Two brake discs must turn with a motor shaft yet stay free to slide along it. Design the hub between them. Datum: the shaft's shoulder, z toward the shaft's end.

- Shaft: 11.98 mm across, key 4 x 4 x 14 standing 1.5 mm proud. A circlip at z = 16 holds the hub; its ears reach 18.1 mm diameter.
- Discs: steel webs 1.2 mm thick, at z = 1.4 and 6.2, put on over the circlip after the hub is fixed. Each takes 6.2 N m.
- The brake magnet's iron pole begins at z = 12.35, with a 23 mm mouth that narrows to 21.8 mm at z = 16. Steel close to it steals flux, so keep at least 1 mm away all round.
- Room round the hub at the shoulder: 25 mm diameter. Farther on, two brake plates that don't turn surround it with 23.8 mm bores, one at z = 3.5 to 5.3, the other between z = 8.3 and 12.35.
- 6,000 a year.

Splines carry the torque and let the discs slide. Pressed and sintered steel gives 16 of them, and the keyway, without cutting; at 6,000 a year that pays for the press tool. Only the cone and neck are turned, and the bore is ground.

The splines have a 20 mm root and a 23 mm tip, which clears the plates' bores by 0.4 mm all round. Each disc loads them with 6,200/10.75 = 577 N, or 36 N a tooth, so a 1.2 mm web is wide enough. They end at z = 8.3, just past the second disc.

Behind them a 30° cone drops to a 19 mm neck. The neck is wider than the circlip's ears, so a disc passes the ears and meets the cone, which leads it onto the splines. The neck also keeps 2 mm from the pole's mouth and 1.4 mm at z = 16.

The hub is 16 mm long, filling the space from shoulder to circlip. The neck still has about 1.5 mm of wall at the keyway's corners.

CAD program (FreeCAD, mm):

```python
"""Brake hub."""

import math
import FreeCAD as App
import Part
from FreeCAD import Vector

LEAD_IN = 0.5
BRAKE_HUB_L = 16
BRAKE_HUB_BORE = 12
SPLINE_TEETH, SPLINE_ROOT_D, SPLINE_TIP_D, SPLINE_FLANK, SPLINE_L = 16, 20, 23, 20, 8.3
HUB_NECK_D, HUB_CONE = 19, 30  # the neck is wider than the circlip's ears, and the cone leads the discs on
HUB_KEY = 4
HUB_KEY_HUB = 1.8


def tan(angle):
    return math.tan(math.radians(angle))


def outline(corners):
    """A face through corners."""
    return Part.Face(Part.makePolygon(corners + corners[:1]))


def section(corners):
    """Half a section (radius, z), to be revolved about z."""
    return outline([Vector(r, 0, z) for r, z in corners])


def round_upright(shape, radius):
    """The shape with its edges along z rounded."""
    return shape.makeFillet(radius, [e for e in shape.Edges if e.BoundBox.ZLength > 1])


def spline_corners():
    """The hub's teeth."""
    pitch_r = (SPLINE_ROOT_D + SPLINE_TIP_D) / 4
    half = math.pi * pitch_r / SPLINE_TEETH / 2
    flank = [(r, half - (r - pitch_r) * tan(SPLINE_FLANK)) for r in (SPLINE_ROOT_D / 2, SPLINE_TIP_D / 2)]
    tooth = [Vector(x, -y, 0) for x, y in flank] + [Vector(x, y, 0) for x, y in flank[::-1]]
    turns = [App.Rotation(Vector(0, 0, 1), k * 360 / SPLINE_TEETH) for k in range(SPLINE_TEETH)]
    return [turn.multVec(c) for turn in turns for c in tooth]


def brake_hub_bore(d):
    bore = Part.makeCylinder(d / 2, BRAKE_HUB_L)
    key = Part.makeBox(BRAKE_HUB_BORE / 2 + HUB_KEY_HUB, HUB_KEY, BRAKE_HUB_L, Vector(0, -HUB_KEY / 2, 0))
    return bore.fuse(round_upright(key, 0.16)).removeSplitter()


tip, neck = SPLINE_TIP_D / 2, HUB_NECK_D / 2
hub = round_upright(outline(spline_corners()).extrude(Vector(0, 0, BRAKE_HUB_L)), 0.3)
hub = hub.cut(section([
    (tip + 1, SPLINE_L - 1 / tan(HUB_CONE)),
    (neck, SPLINE_L + (tip - neck) / tan(HUB_CONE)),
    (neck, BRAKE_HUB_L - LEAD_IN),
    (neck - LEAD_IN, BRAKE_HUB_L),
    (tip + 1, BRAKE_HUB_L),
]).revolve(Vector(0, 0, 0), Vector(0, 0, 1), 360))
hub = hub.cut(brake_hub_bore(BRAKE_HUB_BORE)).removeSplitter()

result = hub
Part.show(result)
```
